This is the floor of a small cage that holds a roll joint on the end of a beam. A vehicle beyond the cage pulls it upward.

Datum: centre of the underside; X points outward along the beam.
- Beam: 50 mm wide, ending at X 46. M4 fixings at X -33, 0 and 33, Y ±15.
- End walls: 80 mm wide and 6 mm thick, inner faces at X ±57. Each has a notch 30.15 mm wide and 6 mm high, open at the bottom.
- Corner angles stand on top, with M3 threads at X ±47, Y ±30, screwed from below.
- Lift: 58 N at X 261.
- The floor must set the place and height of both walls.
- Needed: four a year, for a dry hall.

Everything here lies in one plane, so I laser-cut it from 6 mm plywood and paint it. The main plate is 114 x 80 mm and fits between the walls. A 30 mm wide tenon runs on to 126 mm overall and fills both notches, so the walls find their place and height without measuring.

The lift tries to turn the floor about its inner edge: 58 N x 318 mm = 18 N m. Shared over the three rows of M4, the outer row takes about 139 N, or 70 N a screw. Under a 12 mm washer that is 0.7 MPa, which doesn't dent plywood.

The M3 holes at Y ±30 lie outside the beam. A 9 mm washer there clears the beam's side by 0.5 mm, so the angles can be screwed on from below with the floor already in place. The holes are 4.5 and 3.4 mm.

The model, in build123d:

```python
"""Cage base."""

from functools import cache
from build123d import *

M3_CLEAR = 3.4
M4_CLEAR = 4.5
CAGE_X = 581
CAGE_L = 126
CAGE_W = 80
PLY = 6
CAGE_MID = CAGE_X + CAGE_L / 2
CAGE_CLEAR = CAGE_L - 2 * PLY
ANGLE_HOLE = 10
ANGLE_BASE_Y = 30
CAGE_BOLT_Y, CAGE_ROWS = 15, 66
TENON_W = 30


def grid(x, y):
    """The four corners of a centred x by y pattern."""
    return [(i * x / 2, j * y / 2) for i, j in ((1, 1), (-1, 1), (-1, -1), (1, -1))]


CAGE_BOLTS = [(CAGE_MID, CAGE_BOLT_Y), (CAGE_MID, -CAGE_BOLT_Y)]
CAGE_SCREWS = [(CAGE_MID + x, y) for x, y in grid(CAGE_ROWS, 2 * CAGE_BOLT_Y)]


@cache
def make_cage_base():
    with BuildPart() as base:
        with BuildSketch():
            Rectangle(CAGE_CLEAR, CAGE_W)
            Rectangle(CAGE_L, TENON_W)  # a tenon at each end sets that wall's place and height
            with Locations(*[(x - CAGE_MID, y) for x, y in CAGE_BOLTS + CAGE_SCREWS]):
                Circle(M4_CLEAR / 2, mode=Mode.SUBTRACT)
            with Locations(*grid(CAGE_CLEAR - 2 * ANGLE_HOLE, 2 * ANGLE_BASE_Y)):
                Circle(M3_CLEAR / 2, mode=Mode.SUBTRACT)
        extrude(amount=PLY)
    return base.part


result = make_cage_base()
```
